A robot hand's forearm is closed by two half covers; this one is the front half. It has to come off quickly, because the cable adjusters are behind it.

Datum: the forearm's middle plane, and the mounting face at its foot.
- End plates 74 × 58 mm with 5 mm corners leave 149 mm between their rims, from 3 to 152 mm up. The cover should be flush with them.
- Behind each rim is a spigot 71.6 mm wide. Its face, and those of the screw lugs, lie 26.4 mm in front of the middle plane.
- M3 threads in the lugs: 20.5 mm either side of the centre, at heights of 10.5 and 147 mm. Countersunk heads must not stand out.
- The other half meets it at the middle plane. Cables inside reach 24.1 mm forward.

Besides handling, it takes its share of the forearm's bending: up to 270 N along its length, pull or push. Every gram counts against the arm's payload. 200 forearms a year.

The section is the same from end to end, so an extrusion in 6063 suits it: one inexpensive die, then sawing, milling and drilling. It is anodised afterwards.

The wall is 1 mm to save mass. Over about 130 mm² of section, 270 N gives only 2 MPa, but 1 mm is too thin for an M3 countersink. Two ribs, 7 mm wide, bring it to 2.6 mm along the screw lines and also reach back to the lugs. The countersinks go 2 mm deep and set the heads 0.35 mm below the surface.

The ribs work only at the screws. Between heights of 16.5 and 141 mm they are milled down to 0.2 mm above the wall, which removes 2 × 7 × 1.4 × 124.5 mm³, or 6.6 g.

At 148.55 mm long it drops between the rims with 0.45 mm to spare. The side walls stand round the spigots with 0.2 mm of play each side, and end 0.2 mm short of the middle plane.

CAD program (build123d, mm):

```python
"""Front housing."""

import math
from build123d import *

WRIST_Z = 210  # forearm length
THREAD = {1.6: (0.35, 1.25, 1.8, 0), 2: (0.4, 1.6, 2.2, 4.5), 2.5: (0.45, 2.05, 2.7, 5.6), 3: (0.5, 2.5, 3.4, 6.72), 4: (0.7, 3.3, 4.5, 0), 6: (1, 5, 6.6, 0)}
FORK_FOOT = -55
ARM_W, ARM_D, ARM_R, ARM_WALL, ARM_RIB_T, ARM_RIB_W = 74, 58, 5, 1, 2.6, 7
RIM_T = 3
ARM_TOP = WRIST_Z + FORK_FOOT - RIM_T
HOUSING_SCREW_X = 20.5
HOUSING_SCREW_Z = (10.5, ARM_TOP - 5)
HOUSING_SINK = 0.35
HOUSING_PLAY, RIB_LAND, RIB_LEFT = 0.2, 6, 0.2  # the ribs are milled away between the screws
ADD = Mode.ADD
CUT = Mode.SUBTRACT
X, Y, Z = Vector(1, 0, 0), Vector(0, 1, 0), Vector(0, 0, 1)


def outline(corners):
    """A sketch through corners (u, v) or (u, v, radius)."""
    spots, runs = [Vector(c[0], c[1]) for c in corners], []
    for k, corner in enumerate(corners):
        here = spots[k]
        back, on = (spots[k - 1] - here).normalized(), (spots[(k + 1) % len(spots)] - here).normalized()
        half = math.radians(back.get_angle(on)) / 2
        if len(corner) > 2 and corner[2] and half < 1.57:
            r = corner[2]
            runs.append([here + back * (r / math.tan(half)), here + (back + on).normalized() * (r / math.sin(half) - r), here + on * (r / math.tan(half))])
        else:
            runs.append([here])
    edges = []
    for run, following in zip(runs, runs[1:] + runs[:1]):
        if len(run) == 3:
            edges.append(Edge.make_three_point_arc(*run))
        if (following[0] - run[-1]).length > 1e-6:
            edges.append(Edge.make_line(run[-1], following[0]))
    return Face(Wire(edges))


def rect(u0, v0, u1, v1, r=0):
    return outline([(u0, v0, r), (u1, v0, r), (u1, v1, r), (u0, v1, r)])


def mirrored(half):
    """The corners of one half, and their image across u = 0."""
    return [*half, *[(-c[0], *c[1:]) for c in reversed(half)]]


def slab(axis, start, end, sketch, mode=ADD):
    """Extrudes a sketch along "x" (drawn in y, z), "y" (x, z) or "z" (x, y)."""
    plane, way = {"x": (Plane.YZ.offset(start), X), "y": (Plane.XZ.offset(-start), Y), "z": (Plane.XY.offset(start), Z)}[axis]
    return extrude(plane * sketch, amount=abs(end - start), dir=way * math.copysign(1, end - start), mode=mode)


def turned(corners, at=(0, 0, 0), along=Z, mode=ADD):
    """Revolves corners (radius, height) about an axis."""
    return revolve(Plane(at, z_dir=along).location * (Plane.XZ * outline(corners)), Axis(at, along), mode=mode)


def hole(at, along, d, depth, lead=0, point=False):
    """A hole from a face, with a lead-in chamfer, and the drill's point if it is blind."""
    r = d / 2
    mouth = [(0, 0), (r + lead, 0), (r, lead)] if lead else [(0, 0), (r, 0)]
    turned([*mouth, (r, depth), (0, depth + 0.182 * d * point)], at, along, CUT)


def countersunk(at, along, d, depth, sink=0):
    """For an ISO 10642 head."""
    hole(at, along, THREAD[d][2], depth, lead=(THREAD[d][3] - THREAD[d][2]) / 2 + sink)


LUG_FACE = ARM_D / 2 - ARM_RIB_T


def housing_corners():
    """Half of the extruded section of a housing half."""
    w, d, rib = ARM_W / 2, ARM_D / 2, (HOUSING_SCREW_X - ARM_RIB_W / 2, HOUSING_SCREW_X + ARM_RIB_W / 2)
    inside = ARM_WALL - d
    return [(w, -d, ARM_R), (w, -HOUSING_PLAY), (w - ARM_WALL, -HOUSING_PLAY), (w - ARM_WALL, inside, ARM_R - ARM_WALL), (rib[1], inside, 0.7), (rib[1], -LUG_FACE, 0.7), (rib[0], -LUG_FACE, 0.7), (rib[0], inside, 0.7)]


HOUSING_ENDS = (RIM_T + 0.15, ARM_TOP - 0.3)
RIB_CUT, RIB_FLOOR = (HOUSING_SCREW_Z[0] + RIB_LAND, HOUSING_SCREW_Z[1] - RIB_LAND), ARM_WALL + RIB_LEFT - ARM_D / 2


def housing_half():
    slab("z", *HOUSING_ENDS, outline(mirrored(housing_corners())))
    slab("y", RIB_FLOOR, 0, rect(-HOUSING_SCREW_X - ARM_RIB_W, RIB_CUT[0], HOUSING_SCREW_X + ARM_RIB_W, RIB_CUT[1]), CUT)
    for s in (-1, 1):
        for z in HOUSING_SCREW_Z:
            countersunk((s * HOUSING_SCREW_X, -ARM_D / 2, z), Y, 3, ARM_RIB_T, HOUSING_SINK)


with BuildPart() as housing:
    housing_half()

result = housing.part
```
